Opening a framed cupboard door means pulling on its free upright, 598 mm high, while magnets hold both ends with about 15 N each. From mid-height on the outer front edge, a bought knob sits 25 mm in at height 0, with an M4 x 30 screw from behind and a thread 14 mm deep; at ±293 mm a steel strike plate is fixed to the rear face by a 3 x 12 screw 33.5 mm in. Two 18 mm thick rails butt against the upright 50 mm in, their tongues 6 mm thick and 11.5 mm long, and a 6 mm panel enters as far, all on a centreline 9 mm behind the front. Allow for a 40 N pull and for real wood on show. The quantity is 2,000 a year.

The knob pulls in the middle and the magnets hold the ends, so this is a beam about 586 mm long. In oak, 50 x 18 mm, a 40 N pull bows it by about 0.6 mm even without help from the panel. The moment of 5,860 Nmm gives about 2.4 MPa at the knob hole.

The knob hole is 4.5 mm across and goes straight through. With 18 mm of wood, the 30 mm screw enters the knob by 12 mm and doesn't bottom in its thread.

A groove 6.2 mm wide and 12 mm deep runs the full length of the inner edge for panel and tongues. It begins 38 mm in, so the strike's pilot at 33.5 mm misses it by 3.5 mm. That pilot is 14 mm deep, which keeps the front face whole.

The part in FreeCAD (millimetres):

```python
"""Knob stile."""

import FreeCAD as App
import Part
from FreeCAD import Vector

WIDTH = 700
HEIGHT = 750
BOARD = 18
OVERHANG = 20
POST, LEG, RAIL = 40, 70, 30
STILE = 25  # centre stile and drawer rails
EASE = 1  # radius on the long edges of the frame
PANEL = 6
FIT = 0.2
GAP = 2
OUTER = WIDTH / 2 - OVERHANG  # x of the posts' outer faces
INNER = OUTER - POST  # x of the front posts' inner faces
CEILING = HEIGHT - BOARD
SILL, HEAD = LEG + RAIL, CEILING - RAIL
BAY_W = INNER - STILE / 2
BAY_H = HEAD - SILL
SMALL_PILOT = (2, 14)
PAN_HOLE = 4.5
FRONT_W = BAY_W - 2 * GAP
DOOR_H, DOOR_FRAME = BAY_H - 2 * GAP, 50
DOOR_GROOVE = 12
CATCH_X = -64
STRIKE_W = 12
STRIKE_SCREW = 16
STRIKE_X, STRIKE_IN = CATCH_X + INNER - GAP, STRIKE_W / 2  # from the door's hinge edge and from its ends
SIDES = (-1, 1)


def bore(x, z, hole):
    diameter, depth = hole
    return Part.makeCylinder(diameter / 2, depth, Vector(x, BOARD, z), Vector(0, -1, 0))


def door_stile():
    corner = Vector(-DOOR_FRAME, 0, -DOOR_H / 2)
    board = Part.makeBox(DOOR_FRAME, BOARD, DOOR_H, corner)
    long_edges = [e for e in board.Edges if abs(e.Vertexes[0].Z - e.Vertexes[1].Z) > 1]
    groove_width = PANEL + FIT
    groove = Part.makeBox(
        DOOR_GROOVE, groove_width, DOOR_H, corner + Vector(0, (BOARD - groove_width) / 2, 0)
    )
    return board.makeFillet(EASE, long_edges).cut(groove)


holes = [bore(-DOOR_FRAME / 2, 0, (PAN_HOLE, BOARD))]
for s in SIDES:
    holes.append(bore(STRIKE_X + STRIKE_SCREW - FRONT_W, s * (DOOR_H / 2 - STRIKE_IN), SMALL_PILOT))

stile = door_stile().cut(holes)

result = stile
Part.show(result)
```
